- Front half of the cover on a humanoid robot's right thigh. 700 a year, indoors.
- Datum: hip pitch axis in the thigh's middle plane; y to the back, z up. The knee axis is at z −293.
- Six pads with M3 threads on the thigh frame, facing sideways: 53.3 mm out at y −42, z −39; 53.9 mm out at y −18, z −200 and −255; the same on both sides.
- Hip yoke: cheeks 116 mm apart, bridge 84 mm above the axis; ahead of y −32 it is relieved to 91 mm, over a width of 102. Above it lies the hip cradle: underside 96 mm above the axis, front edge at y −61.5 and 80 mm wide. Yoke and thigh turn under it by ±75°, about an upright axis at y 12. The thigh swings from −50 to 110°.
- Through the outer side pass a 75 mm spacer on the axis and a 120 mm drum at z −123; through the inner side a 20 mm pin on the axis.
- Inside lie the hip module, 120 mm in diameter on the axis, and the knee crank, which sweeps a radius of 66 mm round z −123.
- The kneecap, 60 mm wide at z −269 and 55 at −247, and a 10 mm wide link swing through the lower front.
- A back half meets it at y 0.
- Loads: knocks; about 400 N (estimate) if the unpowered torso leans on it.
- Any mould must do without slides.

I mould it in PC-ABS with a 2.5 mm wall, tough enough for knocks. The shell opens straight to the back, and its flanks lean 1.5° for release. At 114 mm wide it leaves 1 mm to each yoke cheek. Above the hip axis it is rounded to about 66 mm from that axis, so it turns under the bridge. At 110° the front below the axis rises to 87 mm, into the bridge's relief, and passes close under the cradle's front edge. So the shell is only 64 mm deep at z −60, which leaves about 1.5 mm to that edge. At 66 mm deep it would pass by only 0.1 mm, less than a moulding's scatter, and might rub. The 1.5 mm holds only with the leg facing ahead. With the hip turned by 30°, a corner of the cradle comes 12 mm further forward, and at 110° even this flatter shell would run about 4 mm into it. So with the hip turned, the controller must stop the thigh at 105°, which leaves over 5 mm.

Spacer, drum and pin get half-round cut-outs of 78, 122 and 26 mm that start at the parting, so the core forms them without slides. It also forms the knee notch, which narrows to the front for release. In the front wall that is 90 mm wide at the bottom, 65 and 57 round the kneecap at z −269 and −247, and a 13 mm slot above for the link.

The screws come from the side, across the mould's way. Each head therefore sits in a 7 mm flute that runs out to the front, over a 2 mm floor, and the holes are drilled afterwards in a jig. The edge stops 0.4 mm short of the middle, to leave room for gate remains. The leaning torso's load is still to be tried.

The model, in CadQuery:

```python
"""Right thigh front shell."""

import math
import cadquery as cq

CLEARANCE = 3.4
WALL = 2.5
DRAFT = 1.5
WELL_FLOOR = 2
BOSS_DRAFT = 0.55
LEG_OD = 120
PIN_BEARING = (20, 32, 7)
SPACER_D = 75
DRUM_DROP = 123
THIGH_HALF = 57
THIGH_SEAM = 0.8
THIGH_FRONT = [(-327, 57, 10, 49, 5, 3), (-318, 57, 25, 49, 19, 4), (-293, 57, 37, 48, 31, 4), (-240, 57, 56, 43, 43, 7), (-185, 57, 69, 41, 53, 8), (-130, 57, 72, 41, 57, 8), (-60, 57, 64, 44, 56, 6),  # at -60 it is flat enough to pass the hip cradle at 110 degrees, with the leg facing ahead
               (0, 57, 65, 47, 56, 4), (25, 57, 60, 48, 54, 3), (45, 57, 47, 49, 42, 3), (58, 57, 30, 50, 25, 3), (64.5, 57, 12, 50, 7, 3)]
THIGH_FIXINGS = [(-42, -39), (-18, -200), (-18, -255)]
FLUTE = (7, 40)  # width and length
FRONT = cq.Plane(origin=(0, -THIGH_SEAM / 2, 0), xDir=(1, 0, 0), normal=(0, -1, 0))  # parting of the front shell: depth counts to the front
KNEE_NOTCH = [(45, -340), (45, -288), (30, -262, 12), (30, -236, 10), (8, -236, 3), (8, -222, 6)]


def both_sides(*corners):
    """The corners of a right half, followed by their mirror images."""
    return [*corners, *[(-c[0], *c[1:]) for c in reversed(corners)]]


def outline(*corners):
    """A polygon of corners (u, v) or (u, v, radius)."""
    points = [c[:2] for c in corners]
    shape = cq.Sketch().polygon([*points, points[0]])
    for u, v, radius in (c for c in corners if len(c) > 2):
        shape = shape.reset().vertices(cq.selectors.NearestToPointSelector((u, v, 0))).fillet(radius)
    return shape.reset()


def row_at(rows, station):
    """The row at a station, on curves through the given rows that never overshoot them."""
    station = min(max(station, rows[0][0]), rows[-1][0])
    rates = [[(v - u) / (b[0] - a[0]) for u, v in zip(a, b)] for a, b in zip(rows, rows[1:])]
    slopes = [rates[0], *([2 * p * q / (p + q) if p * q > 0 else 0 for p, q in zip(a, b)] for a, b in zip(rates, rates[1:])), rates[-1]]
    k = max(i for i in range(len(rows) - 1) if rows[i][0] <= station)
    h = rows[k + 1][0] - rows[k][0]
    t = (station - rows[k][0]) / h
    return [(1 + 2 * t) * (1 - t) ** 2 * a + t * (1 - t) ** 2 * h * p + t * t * (3 - 2 * t) * b + t * t * (t - 1) * h * q for a, b, p, q in zip(rows[k], rows[k + 1], slopes[k], slopes[k + 1])]


def half_section(rows, station, wall):
    """Flank, facet and crown of one section, a wall inside the skin: lines and blends as points (across, depth)."""
    lean = math.tan(math.radians(DRAFT))
    _, width, depth, crown, flank, blend = row_at(rows, station)
    facet = cq.Vector(depth - flank, width - lean * flank - crown).normalized()
    if wall:
        near = [(row_at(rows, station + wall * math.sin(k * math.pi / 24)), wall * math.cos(k * math.pi / 24)) for k in range(-12, 13)]
        width, depth = (min(r[i] - inset for r, inset in near) for i in (1, 2))
        reach = min(facet.dot(cq.Vector(r[1] - lean * r[4] + r[3], r[4] + r[2])) / 2 - inset for r, inset in near)
        crown = max((reach - facet.y * depth) / facet.x, 0.1 * width)
        flank = max((reach - facet.x * width) / (facet.y - facet.x * lean), 0.1 * depth)
        blend -= 0.4 * wall
    foot, low = cq.Vector(width, 0), cq.Vector(width - lean * flank, flank)
    high, top = cq.Vector(crown, depth), cq.Vector(0, depth)

    def leg(a, b, share):
        return a + (b - a).normalized() * ((share * (b - a).Length) ** -4 + blend**-4) ** -0.25

    a, b, c, d = leg(low, foot, 0.9), leg(low, high, 0.47), leg(high, low, 0.47), leg(high, top, 0.93)
    right = [[(p.x, p.y) for p in run] for run in ((foot, a), (a, low, b), (b, c), (c, high, d))]
    return [*right, [(d.x, d.y), (-d.x, d.y)], *[[(-u, v) for u, v in run[::-1]] for run in right[::-1]]]


def sections(rows, plane, wall=0, count=34):
    """Sections to loft: the skin, or with a wall the room inside it. Both ends lean in for draft."""
    first, last = rows[0][0], rows[-1][0]
    start, end = first + wall, last - wall
    fine = [start + (end - start) * k / 400 for k in range(401)]
    shape, run = [(s, *row_at(rows, s)[1:3]) for s in fine], [0]
    for a, b in zip(shape, shape[1:]):
        run.append(run[-1] + math.dist(a, b))
    wires = []
    for k in range(count):
        station = fine[min(range(401), key=lambda i: abs(run[i] - run[-1] * k / (count - 1)))]
        tilt = math.tan(math.radians(DRAFT)) * (first + last - 2 * station) / (last - first)
        runs = half_section(rows, station, wall)
        runs += [[runs[-1][-1], runs[0][0]]]
        runs = [[plane.toWorldCoords((u, station + tilt * v, v)) for u, v in r] for r in runs]
        wires.append(cq.Wire.assembleEdges([cq.Edge.makeLine(*r) if len(r) == 2 else cq.Edge.makeBezier(r) for r in runs]))
    return wires


def thigh_pad(y):
    """How far out the inside of a shell's drafted flank lies."""
    return round(THIGH_HALF - WALL - (abs(y) + 4) * math.tan(math.radians(DRAFT)), 2)


outside = cq.Workplane(obj=cq.Solid.makeLoft(sections(THIGH_FRONT, FRONT)))
for y, z in THIGH_FIXINGS:  # a flute in the flank seats each screw's head
    reach = FLUTE[0] / 2
    length = reach + FLUTE[1]
    floor = thigh_pad(y) + WELL_FLOOR + reach * math.tan(math.radians(BOSS_DRAFT))
    rim = THIGH_HALF + 2
    spread = 2 * length * math.tan(math.radians(BOSS_DRAFT))
    for side in (1, -1):
        flute = (
            cq.Workplane("XZ", origin=(side * (floor + rim) / 2, y + reach, z))
            .rect(rim - floor, FLUTE[0])
            .workplane(offset=length)
            .rect(rim - floor + spread, FLUTE[0] + spread)
            .loft(ruled=True)
        )
        outside = outside.cut(flute)

drum = (
    cq.Workplane("YZ", origin=(40, 0, 0))
    .circle((SPACER_D + 3) / 2)
    .extrude(30)
    .union(cq.Workplane("YZ", origin=(40, 0, -DRUM_DROP)).circle((LEG_OD + 2) / 2).extrude(30))
)
pin = cq.Workplane("YZ", origin=(-70, 0, 0)).circle((PIN_BEARING[0] + 6) / 2).extrude(30)
# the notch that the kneecap and the link swing through
notch = cq.Workplane("XZ").placeSketch(outline(*both_sides(*KNEE_NOTCH))).extrude(90, taper=DRAFT)

room = (
    cq.Workplane(obj=cq.Solid.makeLoft(sections(THIGH_FRONT, FRONT, WALL)))
    .union(drum)
    .union(pin)
    .union(notch)
)

holes = cq.Workplane("YZ").pushPoints(THIGH_FIXINGS).circle(CLEARANCE / 2).extrude(THIGH_HALF, both=True)

result = outside.cut(room).cut(holes).mirror("YZ")
```
